- Job: left main beam of a ride-on orchard lift trolley's chassis. 200 a year; outdoors, wet.
- Datum: front face of the 3 mm front plate, which covers the beam's front end. The frame ends at 1,600 mm with a 3 mm cap. The beam's underside is 350 mm above ground, its outer face 360 mm from the centreline.
- Cross members, 100 mm high, meet the inner side at 33, 215 and 1,577 mm.
- A roller channel, 73.5 mm high with a 6 mm web, is welded inside from 1,013 to 1,488 mm. Its rollers' ends reach 300 mm from the centreline.
- Outer face: seven M8 screws for guards and a side bar at 240, 500, 780, 985, 1,110, 1,275 and 1,415 mm, 22 mm above the underside.
- From below, 25 mm in from the outer face: M8 at 540, 690 and 840 mm (battery tray); M10 at 1,045 and 1,325 mm (track frame).
- Load: 4 kN midway between supports at 215 and 1,045 mm.

The beam has to be a straight rail with many fixings, so I saw it from 50 × 100 × 4 mm S355 tube, 1,594 mm long between front plate and cap.

The rollers and the channel's web set the inner face at 310 mm from the centreline, which leaves 50 mm of width. The 100 mm height matches the cross members and gives the 73.5 mm channel a flat back with room for its welds.

Strength is not what decides: 4 kN × 830 mm / 4 = 0.83 kN·m, about 35 MPa at the tray's holes.

A 4 mm wall is too thin to tap for M8. The M8 places are 11 mm holes for blind rivet nuts. The two M10 places carry the tracks, so they are 20.2 mm holes for threaded bosses that are welded in. All holes are drilled through one wall only. A 12 mm vent opens in the outer face. Its lower edge is 67 mm above the underside, and screws and bosses fill the other holes below, so without a drain water that gets in would stay in. Two 10 mm drain holes in the underside, at 100 and 1,390 mm, 25 mm in from the outer face, let it out. Both lie outside the loaded span.

CAD program (build123d, mm):

```python
"""Near (left) beam.

The origin is the tube's middle, 800 mm behind the datum and 50 mm above the underside.
X points to the rear and Z up; the outer face is at -Y.
"""

from build123d import *

SIDES = NEAR, FAR = -1, 1
Y = Vector(0, 1, 0)
Z = Vector(0, 0, 1)
UP = (Align.CENTER, Align.CENTER, Align.MIN)
SHEET = 3
WELD_FIT = 0.2  # play of a piece that is welded into a hole
NUT_HOLE = {5: 7, 8: 11}
BEAM = (50, 100, 4)
LENGTH = 1600
BEAM_LOW = 350
BEAM_Z = BEAM_LOW + BEAM[1] / 2
VENT_X, VENT_Z, VENT_D = 442, 423, 12
DRAINS_X, DRAIN_D = (100, 1390), 10  # in the underside, for water that gets in
PROP_X = 259
PROP_Z = 378
TRACK_X = 1185
TRACK_CROSS_DX = 140
THREAD_BOSS = (20, 20)
TRAY_BOLTS = (540, 690, 840)
BAR_Z = 372
PLAIN_BOLTS, FRONT_GUARD_BOLTS, REAR_GUARD_BOLTS = (240, 500, 780), (985, 1110), (1275, 1415)
BAR_BOLTS = PLAIN_BOLTS + FRONT_GUARD_BOLTS + REAR_GUARD_BOLTS


def boss(start, along, d, length, mode=Mode.ADD):
    with Locations(Plane(Vector(start), z_dir=Vector(along))):
        Cylinder(d / 2, length, align=UP, mode=mode)


def hole(start, along, d, depth):
    boss(start, along, d, depth, Mode.SUBTRACT)


def box_tube(section, length):
    """Rectangular tube along X, centred on the origin."""
    w, h, wall = section
    with BuildSketch(Plane.YZ) as cut:
        RectangleRounded(w, h, 2 * wall)
        RectangleRounded(w - 2 * wall, h - 2 * wall, wall, mode=Mode.SUBTRACT)
    extrude(cut.sketch, length / 2, both=True)


s = NEAR

mid, (w, h, wall) = LENGTH / 2, BEAM
with BuildPart() as beam:
    box_tube(BEAM, LENGTH - 2 * SHEET)
    for x in BAR_BOLTS:
        hole((x - mid, s * w / 2, BAR_Z - BEAM_Z), -s * Y, NUT_HOLE[8], wall)
    hole((VENT_X - mid, s * w / 2, VENT_Z - BEAM_Z), -s * Y, VENT_D, wall)
    for x in DRAINS_X:
        hole((x - mid, 0, -h / 2), Z, DRAIN_D, wall)
    for x in TRAY_BOLTS:
        hole((x - mid, 0, -h / 2), Z, NUT_HOLE[8], wall)
    for k in SIDES:
        hole((TRACK_X + k * TRACK_CROSS_DX - mid, 0, -h / 2), Z, THREAD_BOSS[0] + WELD_FIT, wall)
    if s == FAR:
        hole((PROP_X - mid, -w / 2, PROP_Z - BEAM_Z), Y, THREAD_BOSS[0] + WELD_FIT, wall)

result = beam.part
```
